This block closes the drive end of a slide's hollow body and holds its ball screw against 2,030 N either way. One per slide, 300 a year. Datum: screw axis; body's end face x 0, body toward +x.

- Body: M4 threads at y ±33, z −34 and −11.5. Its top opening is 38 wide, up to z 22. The bed is at z −41 and must not be touched.
- The block is lined up to the screw at assembly, 0.25 mm any way.
- Bearing pair: 28 outside, from x −11 to 5. Its retainer has four M3 screws on a 36 circle.
- A seal, 22 x 3, follows the bearings inward. It runs on a spacer, 16 outside, that turns with the screw from x 5 to 12.
- A rubber-like stop tube, 28 outside, points into the body.
- Motor plate on the outer face: four M5, y ±22.5, z ±19.
- Cover-strip clamp: two M3 from above, x 5.5, y ±15, on a face at z 22.

The bearings need 16 mm of depth, the seal and stop more, yet length outside the body should stay small. So the block is a 13 mm plate with a spigot reaching 16 mm into the body. The 28 bore runs 18 deep, through the plate and into the spigot, followed by the seal's seat. The stop tube is pressed 5 mm into the inner end, in a bore 0.4 under its size.

The spigot is 37.2 wide in the 38 opening. That leaves 0.4 each side, more than the 0.25 that the 4.5 holes allow round their M4 screws, so it never blocks the lining up. Beside the bearings 4.6 mm of wall remains. Its top gives the strip clamp its threads.

Ears 78 wide carry the body screws, counterbored flush; above them 62 is enough. The underside stands 0.5 off the bed. It is milled from 6061-T6 plate in three set-ups and anodised. At peak each upper M4 carries 1,350 N, 154 MPa.

The model, in CadQuery:

```python
"""Drive block."""

import math
import cadquery as cq

AXIS_Z = 41  # screw and motor shaft
LEAD_IN = 0.5
PITCH = {3: 0.5, 4: 0.7, 5: 0.8, 6: 1}
TAP_DRILL = {3: 2.5, 4: 3.3, 5: 4.2, 6: 5}
CLEARANCE = {3: 3.4, 4: 4.5, 5: 5.5}
COUNTERBORE = {4: (7.5, 4.4), 5: (9, 5.4)}
DRILL_POINT = 140
BODY_H = 63
END_SCREW_Y = 33
END_SCREW_Z = (7, 29.5)
END_SCREWS = [(s * END_SCREW_Y, z) for s in (-1, 1) for z in END_SCREW_Z]
FIXED_D = 28
FIXED_B = 8
FIXED_X = (-11, -3)
FIXED_SHOULDER_X = FIXED_X[1] + FIXED_B
SEAL_D = 22
SEAL_DEPTH = 3.5
SEAL_BACK_D = 17
RETAINER_PCD = 36
RETAINER_TAP_DEPTH = 8
DRIVE_BUFFER = (28, 18)
BUFFER_SEAT = 5
BUFFER_GRIP = 0.4
BLOCK_LIFT = 0.5  # the blocks don't act as feet
DRIVE_T, DRIVE_W, DRIVE_TOP, EAR_W, EAR_Z, DRIVE_CHAMFER = 13, 62, 71, 78, 36, 1
BLOCK_R, CORNER = 2, 2
SPIGOT_L, SPIGOT_W, SPIGOT_Z, SPIGOT_R = 16, 37.2, 22, 3
PLATE_SCREWS = [(sy * 22.5, sz * 19) for sy in (-1, 1) for sz in (-1, 1)]
CLAMP_X = 5.5
CLAMP_SCREW_Y = 15
CLAMP_TAP_DEPTH = 6.5


def both_sides(half):
    """A symmetric outline from the corners of its right half, bottom to top."""
    return half + [(-y, z) for y, z in half[::-1]]


def on_circle(pcd):
    """Four places at 45 degrees on a bolt circle."""
    a = pcd / 2 * math.cos(math.radians(45))
    return [(su * a, sv * a) for su in (-1, 1) for sv in (-1, 1)]


def bore(body, plane, places, d, depth, lead_in=0, point=False):
    """Holes that go in along the plane's normal, flat at the bottom or with the drill's point."""
    tip = d / 2 / math.tan(math.radians(DRILL_POINT / 2)) if point else 0
    mouth = [(d / 2 + lead_in, 0), (d / 2, lead_in)] if lead_in else [(d / 2, 0)]
    cutter = (
        cq.Workplane("XZ")
        .polyline([(0, 0), *mouth, (d / 2, depth), (0, depth + tip)])
        .close()
        .revolve(360, (0, 0), (0, 1))
        .val()
    )
    return body.cut(plane.pushPoints(places).eachpoint(lambda loc: cutter.moved(loc), True))


def tap_drill_depth(m, depth):
    return depth + 3 * PITCH[m]


def tapped(body, plane, places, m, depth):
    body = bore(body, plane, places, TAP_DRILL[m], tap_drill_depth(m, depth), point=True)
    return bore(body, plane, places, m, depth)


def screw_holes(body, plane, places, m, through):
    body = bore(body, plane, places, CLEARANCE[m], through)
    return bore(body, plane, places, *COUNTERBORE[m])


def about_axis(corners):
    return [(y, z - AXIS_Z) for y, z in corners]


def drive_block_outline():
    ear, side = EAR_W / 2, DRIVE_W / 2
    return about_axis(both_sides([(ear, BLOCK_LIFT), (ear, EAR_Z), (side, EAR_Z), (side, DRIVE_TOP - CORNER), (side - CORNER, DRIVE_TOP)]))


def spigot_outline():
    return about_axis(both_sides([(SPIGOT_W / 2, SPIGOT_Z), (SPIGOT_W / 2, BODY_H)]))


def is_ear_corner(edge):
    c = edge.Center()
    return abs(abs(c.y) - EAR_W / 2) < 1e-3 and abs(c.z - (EAR_Z - AXIS_Z)) < 1e-3


back = cq.Workplane("YZ", origin=(-DRIVE_T, 0, 0))
shoulder = cq.Workplane("YZ", origin=(FIXED_SHOULDER_X, 0, 0))
spigot_end = cq.Workplane("ZY", origin=(SPIGOT_L, 0, 0))
spigot_top = cq.Workplane("YX", origin=(0, 0, BODY_H - AXIS_Z))
centre = [(0, 0)]

block = (
    cq.Workplane("YZ")
    .polyline(drive_block_outline())
    .close()
    .extrude(-DRIVE_T)
    .edges("|X")
    .filter(is_ear_corner)
    .fillet(BLOCK_R)
    .faces("<X")
    .edges()
    .chamfer(DRIVE_CHAMFER)
)

# Reaches into the body; it holds the buffer and takes the strip clamp's screws.
spigot = (
    cq.Workplane("YZ")
    .polyline(spigot_outline())
    .close()
    .extrude(SPIGOT_L)
    .edges("|X")
    .edges("<Z")
    .fillet(SPIGOT_R)
    .faces(">X")
    .edges()
    .chamfer(LEAD_IN)
)
block = block.union(spigot)
block = bore(block, spigot_end, centre, DRIVE_BUFFER[0] - BUFFER_GRIP, BUFFER_SEAT, lead_in=LEAD_IN)
block = tapped(block, spigot_top, [(s * CLAMP_SCREW_Y, CLAMP_X) for s in (-1, 1)], 3, CLAMP_TAP_DEPTH)

block = bore(block, back, centre, SEAL_BACK_D, DRIVE_T + SPIGOT_L)
block = bore(block, shoulder, centre, SEAL_D, SEAL_DEPTH, lead_in=LEAD_IN)
block = bore(block, back, centre, FIXED_D, DRIVE_T + FIXED_SHOULDER_X, lead_in=LEAD_IN)
block = tapped(block, back, on_circle(RETAINER_PCD), 3, RETAINER_TAP_DEPTH)
block = bore(block, back, PLATE_SCREWS, 5, DRIVE_T)
block = screw_holes(block, back, about_axis(END_SCREWS), 4, DRIVE_T)

result = block
```
